Under each end of a cart's base plate is a bay full of electronics that needs closing from below. Both ends should take the same part: 200 a year.

Datum: the cart's middle (x along, y across) and the plate's underside (z = 0, down positive).
- Bay: x = 124 to 362, y = ±115. Its units hang down to z = 21.
- M4 standoffs end at z = 24, at x = 150 and 345, y = ±109.
- Cables come from the battery box at the inboard end.
- Four motor leads drop straight down at x = 170, y = ±31 and ±81. Two leads leave outward at z = 11.5, y = 10 and −94; the rear end, the same turned half round, lacks the second. All pass grommets for 16 mm holes.
- Neighbours: battery box at x = 106 (its edge trim reaches 107.5 and, from z = 29, its screw heads 108.2), bracket at x = 368, plates at y = ±124, moving motors from z = 60.

The units hang below the plate, so the cover is a shallow trough, not a lid. It is 1.5 mm 5052-H32, laser cut, folded and powder coated black: light, and easy to fold at this number.

Its floor rests on the standoffs at z = 24, which leaves 3 mm under the lowest unit. Two side walls and an outer end wall rise to 0.5 mm below the plate; the gap makes sure that the standoffs, not the walls, set the height. At 242 mm wide and reaching x = 365, it overlaps the bay's edges and still clears the plates and the bracket by 3 mm.

The inboard end has no wall. The floor runs on to x = 108.5, close to the battery box, so it also covers the slot where the cables come across.

The 16 mm holes sit exactly on the leads' lines. At the rear, one hole is spare and gets a blind grommet, which is simpler than a second version. Small reliefs at the corners let the end wall fold up after the sides.

The model, in build123d:

```python
"""Bay cover, the front one. x and y are the brief's; z runs up from the ground, and the plate's underside is at z = 230."""

import math
from build123d import *

DECK_Z = 255
DECK_T = 3
BASE_T = 22
BASE_Z = DECK_Z - DECK_T - BASE_T
BAY_DEPTH = 16
BAY_Z = BASE_Z + BAY_DEPTH
MOTOR_SOCKETS = (81, 31)
DRIVE_X = 185
PAN_FROM, PAN_END, PAN_W, PAN_T, PAN_POST, PAN_GAP = 108.5, 365, 242, 1.5, 40, 0.5  # a cover shuts each end bay and the cable slot beside the battery box
PAN_Z, PAN_TOP = BAY_Z - PAN_POST - PAN_T, BASE_Z - PAN_GAP
PAN_SCREWS = [(x, y) for x in (150, 345) for y in (-109, 109)]
GROMMET_HOLE = 16
LANE_Z = 218.5
MOTOR_LEAD_X = DRIVE_X - 15
SCANNER_LEAD_Y = 10
CONDUIT_Y = -94
CLEAR = {3: 3.4, 4: 4.5, 5: 5.5, 6: 6.6, 8: 9}
CUT = Mode.SUBTRACT
UP = (Align.CENTER, Align.CENTER, Align.MIN)
FLIP = Rot(180, 0, 0)
PAN_GROMMETS = [(MOTOR_LEAD_X, side * y) for side in (-1, 1) for y in MOTOR_SOCKETS]


def disc(d, z0, z1, mode=Mode.ADD):
    with Locations((0, 0, z0)):
        Cylinder(d / 2, z1 - z0, align=UP, mode=mode)


def slab(length, width, z0, z1, mode=Mode.ADD, at=(0, 0), r=0):
    with BuildSketch(mode=Mode.PRIVATE) as outline:
        with Locations(at):
            RectangleRounded(length, width, r) if r else Rectangle(length, width)
    extrude(outline.sketch.moved(Pos(0, 0, z0)), z1 - z0, mode=mode)


def under(z, points):
    return Locations(*[Pos(x, y, z) * FLIP for x, y in points])


def drilled(d, depth):
    disc(d, -depth, 0, CUT)


def bent(line, t, r):
    """The section of a sheet, t thick, whose middle follows the line, with inside radius r at each corner."""
    points = [Vector(p) for p in line]
    ways = [(b - a).normalized() for a, b in zip(points, points[1:])]
    lefts = [Vector(-w.Y, w.X) for w in ways]
    mitres = [lefts[0], *[(a + b) / (1 + a.dot(b)) for a, b in zip(lefts, lefts[1:])], lefts[-1]]
    with BuildSketch(mode=Mode.PRIVATE) as section:
        Polygon(*[p - m * t / 2 for p, m in zip(points, mitres)], *[p + m * t / 2 for p, m in zip(points[::-1], mitres[::-1])], align=None)
        for p, m, a, b in zip(points[1:], mitres[1:], ways, ways[1:]):
            inward = m * math.copysign(t / 2, a.cross(b).Z)
            fillet(section.vertices().sort_by_distance(p + inward)[0], r)
            fillet(section.vertices().sort_by_distance(p - inward)[0], r + t)
    return section.sketch


side, floor, end, bend_x = (PAN_W - PAN_T) / 2, PAN_Z + PAN_T / 2, PAN_END - PAN_T / 2, PAN_END - 2 * PAN_T
with BuildPart() as part:
    extrude(Plane.YZ.offset(PAN_FROM) * bent([(-side, PAN_TOP), (-side, floor), (side, floor), (side, PAN_TOP)], PAN_T, PAN_T), bend_x - PAN_FROM, dir=(1, 0, 0))
    extrude(Plane.XZ * bent([(bend_x - 5, floor), (end, floor), (end, PAN_TOP)], PAN_T, PAN_T), PAN_W / 2 - 2 * PAN_T, both=True)
    # the walls reach round the corner reliefs
    slab(PAN_T, PAN_W, PAN_Z + 3 * PAN_T, PAN_TOP, at=(end, 0))
    for i in (-1, 1):
        slab(2 * (PAN_T - PAN_GAP), PAN_T, PAN_Z + 3 * PAN_T, PAN_TOP, at=(bend_x, i * side))
    with under(PAN_Z, PAN_SCREWS):
        drilled(CLEAR[4], PAN_T)
    with under(PAN_Z, PAN_GROMMETS):
        drilled(GROMMET_HOLE, PAN_T)
    with Locations(*[Pos(PAN_END, y, LANE_Z) * Rot(0, 90, 0) for y in (SCANNER_LEAD_Y, CONDUIT_Y)]):
        drilled(GROMMET_HOLE, PAN_T)

result = part.part
```
